While a robot loads a centrifuge, one of its swinging buckets must stand still and level. An air cylinder on the deck pushes a pin down onto the bucket's hanger. Design the pin's end piece, 200 a year.

Heights are below the deck's top face.

- Cylinder rod: 8 mm diameter, with an M4 thread 8 mm deep in its end. The end moves from 0 to 35 mm and pushes with 110 N (16 mm bore, 5.5 bar).
- Deck: 8 mm thick, with a 22.6 mm hole on the rod's axis. When drawn back, nothing may protrude underneath, since the buckets swing there.
- Hanger: anodised aluminium, 8 mm thick, its flat top at 36.8 mm. A 3.5 mm bevel along the outer edge leaves this flat 4.5 mm wide. A 90-degree V notch, 14 mm wide at the top, crosses it.

The notch may start up to 5 mm off the axis. A 200 g plate set down on the bucket's edge tips it with 2 N x 43 mm = 86 N mm. Spills and ethanol occur.

The notch can be off the axis because the rotor has turned or because the bucket has tilted. A cone alone would only correct the sum of the two, so the pin has a cone and a flat shoulder.

The cone has the notch's 45-degree flanks and narrows from 14 to 2 mm diameter. Its tip therefore finds the notch up to 7 - 1 = 6 mm off. The shoulder, 22 mm across, stops 0.1 mm above the hanger's flat top and keeps it from tilting. Pressing at least 7 mm from the axis, 110 N resists 770 N mm, far above the plate's 86.

The disc is 1.7 mm thick, which fits between rod and hanger at full stroke. With all the force on its rim over the 4.5 mm of the hanger's flat, it bends with 110 x 4 / (4.5 x 1.7² / 6) = 203 MPa, which the hardened steel bears easily. Drawn back, the tip is 7.7 mm down, inside the deck.

It is turned in one piece with its M4 stud, from 420 stainless hardened against wear in the notch.

CAD program (build123d, mm):

```python
"""Lock pin."""

from build123d import *

UP = (0, 0, 1)
PLATE = 8
DECK = 174
DECK_TOP = DECK + PLATE
NEST_Z = 88.2
DROP = 30
HANGER_TOP = 27
NOTCH = 7
PIVOT_Z = NEST_Z + DROP
INDEX_STROKE = 35
LOCK_D = 22


def outline(points):
    """A face through (u, v) or (u, v, corner radius)."""
    face = Face(Wire.make_polygon([p[:2] for p in points]))
    for p in points:
        if len(p) > 2:
            face = face.fillet_2d(p[2], [min(face.vertices(), key=lambda v: (Vector(v) - Vector(p[:2])).length)])
    return face


def turned(profile, y=0):
    """A profile in (radius, z), revolved."""
    revolve(Pos(0, y) * (Plane.XZ * outline(profile)), Axis((0, y, 0), UP))


LOCK_SHOULDER = PIVOT_Z + HANGER_TOP + 0.1 + INDEX_STROKE - DECK_TOP
LOCK_TIP = [(1, LOCK_SHOULDER + 1 - NOTCH), (NOTCH, LOCK_SHOULDER), (LOCK_D / 2, LOCK_SHOULDER), (LOCK_D / 2, 0)]
LOCK_STUD = [(1.5, 0), (1.5, 1.5), (2, 1.5), (2, 6.5), (1.5, 7)]
profile = LOCK_TIP + LOCK_STUD

with BuildPart() as p:
    turned([(0, profile[0][1]), *profile, (0, profile[-1][1])])

result = p.part
```
